A left-handed propeller is needed for an underwater thruster whose motor gives 0.12 N m at 4,000 rpm, 0.2 N m at peak, and must push both ways. It runs in a duct of 62 mm bore on a 4 mm shaft. From the hub's inner face, a cross pin 1.5 mm thick and 10 mm long sits at 2 mm, and an M4 lock nut, 7 mm across flats, bears on the outer face at 14 mm. Sand, weed and salt water pass through it. The company uses 120 a year.

Twisted blades in small numbers suit powder printing in PA12, which takes knocks and salt water. The propeller has three blades and is 60 mm across, 1 mm clear of the duct all round.

The pitch is 54 mm, or 0.9 of the diameter. The motor's 0.12 N m corresponds to a torque coefficient of 0.034, about what such a blade asks at standstill; thrust has to be tested. Blades thin from 2.6 mm near the axis to about 1.4 mm at the tip. Their sections are the same fore and aft, since the thruster also reverses. Both edges are round and 1 mm thick, because a sharper edge would print ragged.

The 14 mm hub has a 4.2 mm bore and an open slot, 10.6 x 1.8 mm, that drops over the pin. At peak torque the pin presses on the nylon with about 7 MPa.

The part in FreeCAD (millimetres):

```python
"""Port propeller, turning about X. The hub's inner face is at x = 55, and the nut's face at x = 69."""

import math
import FreeCAD as App
import Part
from FreeCAD import Vector

SIDES = (-1, 1)  # the two faces of a blade section, and its two edges
X = Vector(1, 0, 0)

SHAFT_D = 4
HUB_D = 14
HUB_START = 55
HUB_END = 69
DRIVE_PIN_X = 57
DRIVE_PIN_D = 1.5
DRIVE_PIN_LENGTH = 10
PROP_D, PROP_PITCH, BLADES = 60, 54, 3
BLADE = [(5, 10, 2.6), (12, 14, 2.3), (19, 19, 1.9), (25, 21, 1.6), (31, 17, 1.4)]  # radius, chord, thickness
BLADE_EDGE = 1  # thickness of the round leading and trailing edges


def hub_cylinder(d):
    """A cylinder about X, as long as the hub."""
    cylinder = Part.makeCylinder(d / 2, HUB_END - HUB_START)
    cylinder.Placement = App.Placement(Vector(HUB_START, 0, 0), App.Rotation(Vector(0, 1, 0), 90))
    return cylinder


def blade_section(chord, thick):
    """Two shallow arcs that run smoothly into round edges."""
    r = BLADE_EDGE / 2
    lean = 2 * math.atan((thick - BLADE_EDGE) / (chord - BLADE_EDGE))
    u, v = chord / 2 - r + r * math.sin(lean), r * math.cos(lean)
    edges = []
    for way in SIDES:
        start, end = Vector(-way * u, way * v, 0), Vector(way * u, way * v, 0)
        edges.append(Part.Arc(start, Vector(0, way * thick / 2, 0), end).toShape())
        edges.append(Part.Arc(end, Vector(way * chord / 2, 0, 0), Vector(way * u, -way * v, 0)).toShape())
    return Part.Wire(edges)


def make_starboard_propeller():
    sections = []
    for r, chord, thick in BLADE:
        slope = math.atan2(PROP_PITCH, 2 * math.pi * r)
        section = blade_section(chord, thick)
        section.Placement = App.Placement(
            Vector((HUB_START + HUB_END) / 2, 0, r), App.Rotation(Vector(0, 0, 1), math.degrees(slope) - 90)
        )
        sections.append(section)
    blade = Part.makeLoft(sections, True, False, False, 8)
    blade = blade.common(hub_cylinder(PROP_D))

    hub = hub_cylinder(HUB_D)
    hub = hub.makeChamfer(0.8, [e for e in hub.Edges if isinstance(e.Curve, Part.Circle)])
    blades = [blade.rotated(Vector(0, 0, 0), X, k * 360 / BLADES) for k in range(BLADES)]
    propeller = hub.fuse(blades).removeSplitter()

    propeller = propeller.cut(hub_cylinder(SHAFT_D + 0.2))
    length, width = DRIVE_PIN_LENGTH + 0.6, DRIVE_PIN_D + 0.3
    slot = Part.makeBox(
        DRIVE_PIN_X + DRIVE_PIN_D / 2 - HUB_START, length, width, Vector(HUB_START, -length / 2, -width / 2)
    )
    return propeller.cut(slot).removeSplitter()


result = make_starboard_propeller().mirror(Vector(0, 0, 0), Vector(0, 1, 0))
Part.show(result)
```
